Design the bobbed "hair" for a waitress robot's head. It hides the head's open top and comes off for access to the eyes.

Datum: the middle of the face ball, radius 141 mm. The ball is cut flat 53 mm above the datum, leaving a level ring from 112 to 126 mm radius that can bear weight. At the back are two M4 threads, 28° either side of straight back, 123 mm from the vertical axis and 68 mm below the datum. Their axes point outward and 29° down. Rubber pads 8 mm thick stand on the ball there.

Keep the face clear up to the flat and at least 50° to each side. Stay within 210 mm above and 125 mm below the datum. A knob with an 8 mm peg goes on the upper left: seen from 30 mm above the datum, 22° behind straight left and 45° up.

Loads are its own weight and handling. 120 a year, indoors, painted blue.

The helmet is a hollow ball that narrows at the nape, so a core could not be drawn out in one piece. Rotational moulding in PA6 gives a seamless closed shell from a simple mould, which suits 120 a year. The face opening is then routed away.

The crown has a 160 mm radius about a point 30 mm above the datum, so its top is at 190 mm. The nape draws in to 116 mm radius at 100 mm below. Walls are 3.5 mm.

Routing leaves a turned-in lip round the opening, which makes the edge look thick. At the brow the lip reaches in to 118 mm and rests on the head's flat ring by about 8 mm, carrying the front. Elsewhere it clears the face ball, so the helmet slides on from behind. Two 4.5 mm holes at the back take the screws through the pads. The knob's peg gets an 8.5 mm hole.

CAD program (build123d, mm):

```python
"""Helmet. z counts from the floor: the middle of the face ball is at (0, 0, 1196). The face looks to -y; its left is at +x."""

import functools
import math
from build123d import *

CLEAR = {3: 3.4, 4: 4.5, 5: 5.5, 6: 6.6, 8: 9}
WALL = 3.5
BROW_Z = 1249
HELMET_R, HELMET_Z, HELMET_LOW, HELMET_LOW_R = 160, 1226, 1096, 116
CHEEK_TOP_Y, CHEEK_LOW_Y = -58, -12
HELMET_TRIM_TILT, HELMET_SCREW_DIP, HELMET_SCREW_TURN = 45, 29, 28
KNOB_HOLE = 8.5
KNOB_TURN = 22
KNOB_RISE = 45


def way(turn, rise):
    """Unit vector that is turned from straight ahead toward the left, and raised."""
    a, b = math.radians(turn), math.radians(rise)
    return Vector(math.sin(a) * math.cos(b), -math.cos(a) * math.cos(b), math.sin(b))


def facing(origin, normal):
    """A plane with a level x axis."""
    return Plane(origin, x_dir=Vector(0, 0, 1).cross(Vector(normal)).normalized(), z_dir=normal)


def bore(plane, d, depth):
    """The room of a hole along a plane's normal, reaching as far to either side."""
    return Solid.make_cylinder(d / 2, 2 * depth, plane.offset(-depth))


NAPE_ARC_R = ((HELMET_Z - HELMET_LOW) ** 2 + (HELMET_R - HELMET_LOW_R) ** 2) / (2 * (HELMET_R - HELMET_LOW_R))
HELMET_SCREWS = [facing(Vector(0, 0, HELMET_Z) + way(t, 0) * (HELMET_R - NAPE_ARC_R) + way(t, -HELMET_SCREW_DIP) * NAPE_ARC_R, way(t, -HELMET_SCREW_DIP))
                 for t in (180 - HELMET_SCREW_TURN, 180 + HELMET_SCREW_TURN)]
KNOB_PLANE = facing(Vector(0, 0, HELMET_Z) + way(90 + KNOB_TURN, KNOB_RISE) * HELMET_R, way(90 + KNOB_TURN, KNOB_RISE))
HELMET_TRIM = facing((0, 0, HELMET_Z), way(0, -HELMET_TRIM_TILT))


def face_opening(grow=0):
    """What the helmet leaves free: all below the brow that lies ahead of the cheek edges, and all below the nape."""
    lean = (CHEEK_LOW_Y - CHEEK_TOP_Y) / (BROW_Z - HELMET_LOW)
    cheek = lambda z: CHEEK_TOP_Y + (BROW_Z - z) * lean + grow * math.hypot(1, lean)
    far, brow, nape = HELMET_R + 20, BROW_Z + grow, HELMET_LOW + grow
    with BuildPart() as room:
        with BuildSketch(Plane.YZ) as side:
            Polygon((-far, nape - 100), (far, nape - 100), (far, nape), (cheek(nape), nape), (cheek(brow), brow), (-far, brow), align=None)
            fillet([v for v in side.vertices() if abs(v.X - cheek(brow)) < 1e-6], 4 + grow)
            fillet([v for v in side.vertices() if abs(v.X - cheek(nape)) < 1e-6], 12 - grow)
        extrude(amount=far, both=True)
    return room.part


@functools.cache
def helmet_body(wall=0):
    with BuildPart() as body:
        with BuildSketch(Plane.XZ):
            with BuildLine():
                crown = CenterArc((0, HELMET_Z), HELMET_R - wall, 0, 90)
                nape = CenterArc((HELMET_R - NAPE_ARC_R, HELMET_Z), NAPE_ARC_R - wall, 0, -50)
                Polyline(crown @ 1, (0, (nape @ 1).Y), nape @ 1)
            make_face()
        revolve(axis=Axis.Z)
        add(face_opening(wall), mode=Mode.SUBTRACT)
        fillet(body.edges(Select.NEW), 6 - wall)
    return body.part


HELMET_LIP = [(0, -118, BROW_Z), (100, -71, BROW_Z), (118, -68, BROW_Z), (136, -66, BROW_Z), (142.5, -44, 1203), (138.5, -32, 1162),
              (127, -23, 1131), (106, -12, HELMET_LOW), (104, 18, HELMET_LOW), (92, 52, HELMET_LOW), (0, 106, HELMET_LOW)]


def helmet_lip():
    """The lip's edge as it is seen along the trimming direction."""
    half = [tuple(HELMET_TRIM.to_local_coords(Vector(p)))[:2] for p in HELMET_LIP]
    ring = [*half[1:], *[(-x, y) for x, y in half[-2::-1]], half[1]]
    with BuildSketch() as opening:
        with BuildLine():
            for k in range(0, len(ring) - 1, 2):
                ThreePointArc(*ring[k:k + 3])
        make_face()
        fillet([v for v in opening.vertices() if abs(abs(v.X) - half[3][0]) < 1e-6], 5)
    return opening.sketch


with BuildPart() as trim:
    with BuildSketch(HELMET_TRIM):
        add(helmet_lip())
    extrude(amount=2 * HELMET_R, both=True)
    add(face_opening(WALL + 1), mode=Mode.INTERSECT)
with BuildPart() as helmet:
    add(helmet_body())
    add(helmet_body(WALL), mode=Mode.SUBTRACT)
    add(trim.part, mode=Mode.SUBTRACT)
    add([bore(KNOB_PLANE, KNOB_HOLE, 6), *(bore(p, CLEAR[4], 6) for p in HELMET_SCREWS)], mode=Mode.SUBTRACT)

result = helmet.part
```
